- Keeps a front and a rear leg of a packing machine's infeed table parallel, close to the floor.
- Legs: S235 square tubes, 60 x 60 x 3 mm. Their facing sides are 960 mm apart.
- The piece's middle lies 250 mm above the floor, in line with both legs.
- Fitters will stand on it: allow 1 kN in the middle.
- Floors are mopped and drinks spill, so water must not collect inside.
- The table's frame is a permanent unit and is never taken apart.
- 40 a year, made in a shop that cuts and welds tube.

With 1 kN in the middle, a 960 mm tie sees 240 N·m. Square tube of 60 x 60 x 3 mm has 11,700 mm³, which gives 21 MPa. A 40 mm tube would also carry that, at about 52 MPa; the larger one is chosen because the legs are cut from the same stock and their faces then lie flush.

The piece is S235 tube, sawn square at both ends to 960 mm, the gap between the legs. It has no holes or notches. Welded all round, the legs close its ends, so mopping water stays out. It is painted together with the frame.

The part in OpenSCAD (millimetres):

```openscad
// Table tie.

$fn = 96;

TABLE_BEAM_Y = [610, 1630];
TABLE_TUBE = 60;
TUBE_WALL = 3;
eps = 0.01;

module rounded_rectangle(w, h, r) {
    offset(r = r)
        square([w - 2 * r, h - 2 * r], center = true);
}

// EN 10219 hollow section; its corner radius is two walls.
module box_section(w, h, wall) {
    difference() {
        rounded_rectangle(w, h, 2 * wall);
        rounded_rectangle(w - 2 * wall, h - 2 * wall, wall);
    }
}

module box_tube(w, h, wall, length) {
    rotate([90, 0, 0])
        linear_extrude(height = length, center = true)
            box_section(w, h, wall);
}

box_tube(TABLE_TUBE, TABLE_TUBE, TUBE_WALL, TABLE_BEAM_Y[1] - TABLE_BEAM_Y[0] - TABLE_TUBE);
```
